Under each motor of a drone lies a small chamber where four plug pairs join motor, controller and supply. They must not rattle or lie in water on the floor, and a finger must reach them once the motor is lifted. Design what holds them.

Datum: the chamber's floor on its centreline; y across, z up, mm. The walls stand at y ±26.5 and the motor's underside at z 24. All plugs run lengthwise:

- supply: 15.6 wide, 8.2 high, centre z 7
- phases: 21 wide, 8 high, centre z 17.5
- signal: 8 round, y 13, z 7
- light: 6.5 round, y -13, z 7

Both flat plugs have 2.5 mm bevels on their +y corners. The plugs are 22 to 28 long and leads leave at both ends. Expect vibration, damp and warmth from the motor. Half the chambers hang upside down. 800 a year.

The plugs are light, so a soft block can hold them by friction and damp them too. I use closed-cell foam, which doesn't soak up water, and glue it to the floor because half the chambers are inverted.

The block is 44 wide and 23.6 high. That leaves 4.5 mm to each wall and 0.4 mm below the motor. It is only 8 mm thick along the plugs, so most of each plug stays free to be gripped and pulled. The supply plug lies only 2.4 mm under the wider phase plug, so the phase plug must come out before a finger reaches it.

Each opening is 0.4 mm smaller than its plug all round, and that squeeze is the only fastening. The flat openings repeat the bevels, which shows the right way up, but foam is too soft to refuse a plug that is turned over. The thinnest web, between supply and signal, is 2 mm.

All openings run straight through, so the block is laser cut from sheet in one pass.

The part in build123d (millimetres):

```python
"""Plug cradle."""

from functools import cache
from build123d import *

GRIP_SQUEEZE = 0.4
MOUNT_FLOOR = 20.5
MOUNT_WALL = 1.5
MOUNT_INSIDE = MOUNT_FLOOR + MOUNT_WALL
POD_PLUG_Z = 29
PHASE_PLUG_Z = 39.5
SMALL_PLUG_Y = 13
PHASE_PLUG, SIGNAL_PLUG, LIGHT_PLUG = (28, 21, 8), (22, 8), (22, 6.5)
CRADLE = (44, 23.6, 8)
UP = (0, 0, 1)


def plate(sketch, thickness):
    with BuildPart() as part:
        extrude(sketch, thickness, dir=UP)
    return part.part


def plug_section(width, height):
    """A flat plug's section: two bevels key it."""
    with BuildSketch() as sketch:
        Rectangle(width, height)
        chamfer(sketch.vertices().group_by(Axis.X)[-1], 2.5)
    return sketch.sketch


@cache
def make_plug_cradle():
    """Keeps the four plugs off the chamber's floor, where a finger reaches them once the motor is lifted.

    x runs across, as the brief's y does; y points up, with the chamber's floor at y = 22; z runs along the plugs."""
    width, height, thickness = CRADLE
    with BuildSketch() as sketch:
        with Locations((0, MOUNT_INSIDE + height / 2)):
            RectangleRounded(width, height, 2)
        for z, (_, wide, high) in ((POD_PLUG_Z, DRIVE_PLUG), (PHASE_PLUG_Z, PHASE_PLUG)):
            with Locations((0, z)):
                add(plug_section(wide - 2 * GRIP_SQUEEZE, high - 2 * GRIP_SQUEEZE), mode=Mode.SUBTRACT)
        for side, (_, d) in ((1, SIGNAL_PLUG), (-1, LIGHT_PLUG)):
            with Locations((side * SMALL_PLUG_Y, POD_PLUG_Z)):
                Circle(d / 2 - GRIP_SQUEEZE, mode=Mode.SUBTRACT)
    return plate(sketch.sketch, thickness)


DRIVE_PLUG = (26, 15.6, 8.2)

result = make_plug_cradle()
```
